This piece ends the fixed half of a drone's plug-in arm. Measure everything inboard from its outer face, where the removable arm seats.

- The root tube, 40 mm outside and 38 mm bore, ends at 54 mm. It is bonded on, with a 3 mm cross pin at 67 mm, level with the axis, through the left wall only as you look outward along the arm.
- The arm's pilot, 32.94 mm across and 28 mm long, slides in.
- A union nut, M46 × 1.5, reaches back to 16 mm.
- A 3 mm dowel, 10 mm long, stands 3.5 mm out of the face, 19.2 mm below the axis, and sets the arm's angle.
- An electrical insert comes in from the tube's side. Its body is 35.4 mm across, and its shoulder stops at 29 mm; a 28 mm nose goes on toward the face.

Rotors lift with 186 N, 348 mm outside the face. Make 120 a year.

Nearly every surface is round about one axis, and pilot, face and thread must run true to each other. So I turn it from 7075 bar, with thread, face and pilot bore in one chucking.

The inboard end is a 37.7 mm spigot, 26 mm long, which leaves 0.15 mm of glue all round in the tube. Its wall is only 1.1 mm, because the insert must pass through a 35.5 mm bore. The check is at the tube's end: 186 × 402 / 1,125 = 66 MPa, which 7075 carries easily. The pin hole lies level with the axis, where bending is least.

The barrel continues at 40 mm, flush with the tube. At 29 mm from the face the bore steps down to 33 mm, which stops the insert and guides the pilot.

The last 13 mm carry the M46 thread. That leaves a face thick enough for the dowel, sunk 6.5 mm in a reamed press hole.

The part in FreeCAD (millimetres):

```python
"""Joint socket. z = 0 is its inboard end, and the outer face is at z = 80; +X points down, +Y to the left as you look outward."""

import math
import FreeCAD as App
import Part
from FreeCAD import Vector

BREAK = 0.5  # lead-in chamfers
DOWEL_GRIP = 0.03  # the hole of a pressed m6 dowel is reamed so much under size


def polar(radius, angle):
    return radius * math.cos(math.radians(angle)), radius * math.sin(math.radians(angle))


ROOT_D = 40
ROOT_WALL = 1
BOND = 0.3
ROOT_BORE = ROOT_D - 2 * ROOT_WALL
JOINT_R = 397
DOWEL_PLAY = 0.03
BOND_PIN_R = (330, 440)
JOINT_M = 46
JOINT_BORE = 33
SOCKET_OUT, SOCKET_IN = [(ROOT_BORE - BOND, 26), (ROOT_D, 41), (JOINT_M, 13)], [(35.5, 51), (JOINT_BORE, 29)]  # bores
SOCKET_FROM = JOINT_R - sum(length for _, length in SOCKET_OUT)
KEY_D = 3
KEY_R = 19.2
KEY_SUNK = 6.5
POD_D = 99


def stepped(steps, inside=False):
    """Points (radius, z) along turned steps, with a lead-in at both ends."""
    points, z, lead = [], 0, 0.3 if inside else -BREAK
    for d, length in steps:
        points += [(d / 2, z), (d / 2, z + length)]
        z += length
    (first, _), (last, _) = points[0], points[-1]
    return [(first + lead, 0), (first, abs(lead)), *points[1:-1], (last, z - abs(lead)), (last + lead, z)]


def length_of(steps):
    return sum(length for _, length in steps)


def half_section(outside, inside):
    points = [Vector(r, 0, z) for r, z in stepped(outside) + stepped(inside, True)[::-1]]
    return Part.Face(Part.makePolygon(points + points[:1]))


def cross_hole(d, z, angle):
    """A hole from the z axis outward, through one wall."""
    return Part.makeCylinder(d / 2, POD_D, Vector(0, 0, z), Vector(*polar(1, angle), 0))


socket = half_section(SOCKET_OUT, SOCKET_IN).revolve(Vector(0, 0, 0), Vector(0, 0, 1), 360)
key_hole = Part.makeCylinder((KEY_D - DOWEL_GRIP) / 2, KEY_SUNK, Vector(KEY_R, 0, length_of(SOCKET_OUT) - KEY_SUNK))
socket = socket.cut(key_hole)
socket = socket.cut(cross_hole(KEY_D + DOWEL_PLAY, BOND_PIN_R[0] - SOCKET_FROM, 90))

result = socket
Part.show(result)
```
